- Closes the hole through which a fitter reaches a clamp screw inside a gearbox adapter.
- Hole: 12 mm, with a 0.5 mm chamfer outside, in an aluminium wall about 4.5 mm thick.
- Outside, the hole has a flat spot face 20 mm across, sunk up to 0.65 mm into the casting on one side. Inside, at least 10 mm is free behind the wall, but on one side the cavity ends 6.7 mm from the hole's axis, and its rounded corner makes the wall 5.1 mm thick at the hole's edge.
- The head may stand up to 4 mm above the spot face.
- Keeps out metal dust and splashing water (IP54), at 0 to 90 °C with traces of grease.
- Pushed in with a thumb and pulled out by hand at every motor change, so it must survive repeated use.
- 5,000 a year.

Rubber seals a plain drilled hole and holds itself there, so there is no thread to cut. NBR stands grease and 90 °C, and compression moulding makes the plug in one piece.

The stem is 12.6 mm, 0.6 mm over the hole. Moulded rubber of this size varies by about 0.2 mm either way and a drill can cut 0.1 mm over size, so a 12.2 mm stem could come out at 12.0 mm and stand in a 12.1 mm hole, 0.1 mm slack. At 12.6 mm, at least 12.4 - 12.1 = 0.3 mm of grip is left. It is 4.6 mm long, just more than the wall except at the cavity's corner. Behind it a 13 mm bead springs out round the rest of the hole and keeps the plug in, and the end tapers to 11.2 mm to find the hole. The squeezed stem draws the bead in with it, so the bead stands 0.2 mm out from the stem all round; at 12.8 mm it would stand out only 0.1 mm. At the cavity's corner the bead stays squeezed, as its widest part lies 4.6 + 0.5 = 5.1 mm deep, where the hole only just ends.

A solid stem would be stiff to push, so it is hollow to 9 mm. The remaining wall of about 1.9 mm folds inward as the bead passes. The same softness lets the bead strip out of the mould, which parts under the head. The head is 19.4 mm across, to cover all but a 0.3 mm rim of the spot face, and 2.5 mm thick. A 20 mm head would have no play in the sunk side of the spot face, where 0.25 mm of moulding over size, or flash from the parting line, would keep it off its seat. At 19.4 mm, a head 0.25 mm over size still has almost 0.2 mm all round for flash.

The part in build123d (millimetres):

```python
"""Access plug."""

from functools import cache
from build123d import *

PLUG_HOLE_D = 12
PLUG_HEAD_D, PLUG_HEAD_T = 19.4, 2.5  # has play in the adapter's spot face, which is 20
# Moulding and drill can take 0.3 of the grip
PLUG_STEM_L, PLUG_NECK_L, PLUG_GRIP, PLUG_BEAD_D, PLUG_TIP_D, PLUG_HOLLOW_D = 8, 4.6, 0.6, 13, 11.2, 9


def half_section(corners):
    """The closed outline of a turned body, right of its axis."""
    with BuildSketch(Plane.XZ) as section:
        points = [(c[0] / 2, c[1]) for c in corners]
        clockwise = sum(a[0] * b[1] - b[0] * a[1] for a, b in zip(points, points[1:] + points[:1])) < 0
        Polygon(*(points[::-1] if clockwise else points), align=None)
        for d, z, kind, size in (c for c in corners if len(c) == 4):
            corner = section.vertices().sort_by_distance((d / 2, z, 0))[0]
            chamfer(corner, size) if kind == "C" else fillet(corner, size)
    return section.sketch


@cache
def make_access_plug():
    """Its bead springs out behind the adapter's wall."""
    stem_d = PLUG_HOLE_D + PLUG_GRIP
    with BuildPart() as plug:
        revolve(half_section([
            (0, PLUG_HEAD_T), (PLUG_HEAD_D, PLUG_HEAD_T, "R", 0.5), (PLUG_HEAD_D, 0), (stem_d, 0), (stem_d, -PLUG_NECK_L), (PLUG_BEAD_D, -PLUG_NECK_L - 0.5),
            (PLUG_TIP_D, -PLUG_STEM_L), (PLUG_HOLLOW_D, -PLUG_STEM_L), (PLUG_HOLLOW_D - 0.4, 0, "R", 1), (0, 0)]), Axis.Z)
    return plug.part


result = make_access_plug()
```
